- Lower cover of a fan gearbox on a drone. It also guides the slider that sets the blades' pitch, and stops it at both ends. 144 a year.
- Distances run down the mast from the gearbox's centre.
- Gearbox: 40 mm bore, face at 24, M3 threads at ±17, ±17. A gear turns just inside; it is 38.5 mm across at 16.7, and its back tapers to 30 mm at 21.
- Mast bearing 12 × 24 × 6, from 22 to 28. It must be free to float slightly, as the upper one locates the mast.
- Shaft seal 15 × 21 × 3, from 29 to 32; O-ring 37 × 1.5 toward the bore.
- Slider: 17.96 mm across, in line with the mast. Its 4 mm cross pin, 24 mm long, lies parallel to a side of the screws' square. It moves 7.06 mm each way from 66 and must not turn.
- Against a stop the pin pushes with up to 1380 N, with the pitch servo at its peak torque.
- Oil inside, rain outside.

Everything here shares one axis, so this is a turned part. Spigot, bearing seat, seal seat and the 18 mm slider bore are cut in one chucking of 6061-T6, which keeps the slider in line with the mast.

- **Bearing.** The shoulder lies at 28.15, leaving 0.15 mm of room. The seat is 24 H6, 24.000 to 24.013 mm, so the outer ring can slide in it. An N6 seat, at about 23.985 mm, would grip the ring, and the bearing could not float, whatever the room.
- **Spigot.** It is hollowed to 35 mm at its end for the gear, and grooved for the O-ring.
- **Flange.** 54 mm across and 3 mm thick, with four 3.4 mm holes.
- **Guide tube.** 24 mm outside, so its 3 mm wall covers the whole length of the pin. It ends at 78.
- **Slots.** Two opposite slots, 4.06 × 18.1 mm, let the pin travel and keep it from turning. Their ends are the pitch stops, so no adjustment can be lost. Each end takes 690 N on 4 × 3 mm, or 58 MPa. 2.9 mm of tube remains below; it bends across the slot at about 165 MPa at most, and 6061-T6 yields at 275 MPa.

The slots are milled after turning.

CAD program (CadQuery, mm):

```python
"""Guide cap. The lower cap; its tube guides the pitch slider, and the ends of its two slots are the pitch stops.
z runs down the mast from the gearbox's centre; only PIN_Z is counted upward."""

from math import radians, sin
import cadquery as cq

CLEAR = {3: 3.4, 4: 4.5, 5: 5.5}
SEAT_PLAY = 0.006  # middle of the H6 seat, in which the outer ring floats
SLIP = 0.04
EDGE, NICK = 0.5, 0.3  # lead-in chamfers, and those on narrow shoulders
B6901 = (12, 24, 6)
MOUNT = 22
CAVITY_D = 40
BOX_HALF = 24
SPIGOT_Z = 22.5
CAP_D, CAP_T, CAP_TOP, CAP_SCREW, CAP_BOSS_D = 54, 3, 33, 17, 32
CAP_Z, CAP_RECESS = 20.3, 35  # the caps' spigots, hollow for the gear
MAST_SEAL = (15, 21, 3)
SEAL_GAP = 1
WEB_D = 18
GUIDE_D, GUIDE_BORE, GUIDE_END = 24, WEB_D, 78
O_GROOVE = (37.7, 2)
CAP_RING_Z = 22.3
MAST_FLOAT = 0.15
RACE_Z = MOUNT + B6901[2]
PIN_Z = -66
PIN_D = 4
SERVO_SWING = 62
CRANK = 8
STROKE = CRANK * sin(radians(SERVO_SWING))


def spigot_profile(start, groove, end):
    """The outside of a spigot, with its lead-in and its O-ring's groove."""
    r, root, half = (CAVITY_D - SLIP) / 2, O_GROOVE[0] / 2, O_GROOVE[1] / 2
    return [(r - EDGE, start), (r, start + EDGE), (r, groove - half), (root, groove - half), (root, groove + half), (r, groove + half), (r, end)]


def seal_profile(seal, shoulder):
    """A shaft seal's seat, from its web to the bearing's shoulder."""
    r, floor = seal[1] / 2, RACE_Z + SEAL_GAP + seal[2]
    return [(WEB_D / 2, floor), (r, floor), (r, shoulder + NICK), (r + NICK, shoulder)]


def cap_profile(*outside, shoulder=RACE_Z):
    """A mast bearing's cap, with the points of its outer side."""
    seat = (B6901[1] + SEAT_PLAY) / 2
    return [(seat + EDGE, SPIGOT_Z), (CAP_RECESS / 2, SPIGOT_Z), (CAP_RECESS / 2, CAP_Z), *spigot_profile(CAP_Z, CAP_RING_Z, BOX_HALF), (CAP_D / 2, BOX_HALF), (CAP_D / 2, BOX_HALF + CAP_T),
            (CAP_BOSS_D / 2, BOX_HALF + CAP_T), (CAP_BOSS_D / 2 - 1, CAP_TOP), *outside, *seal_profile(MAST_SEAL, shoulder), (seat, shoulder), (seat, SPIGOT_Z + EDGE)]


GUIDE_CAP = cap_profile((GUIDE_D / 2, CAP_TOP + 3), (GUIDE_D / 2, GUIDE_END), (GUIDE_BORE / 2 + EDGE, GUIDE_END), (GUIDE_BORE / 2, GUIDE_END - EDGE), shoulder=RACE_Z + MAST_FLOAT)
GUIDE_SLOT = (2 * STROKE + PIN_D, PIN_D + 0.06)

cap = cq.Workplane("XZ").polyline(GUIDE_CAP).close().revolve(360, (0, 0, 0), (0, 1, 0))
cap = (
    cap.copyWorkplane(cq.Workplane("XY", origin=(0, 0, BOX_HALF + CAP_T)))
    .rarray(2 * CAP_SCREW, 2 * CAP_SCREW, 2, 2)
    .hole(CLEAR[3], CAP_T + 1)
)
slots = cq.Workplane("YZ", origin=(0, 0, -PIN_Z)).slot2D(*GUIDE_SLOT, angle=90).extrude(GUIDE_D, both=True)

result = cap.cut(slots)
```
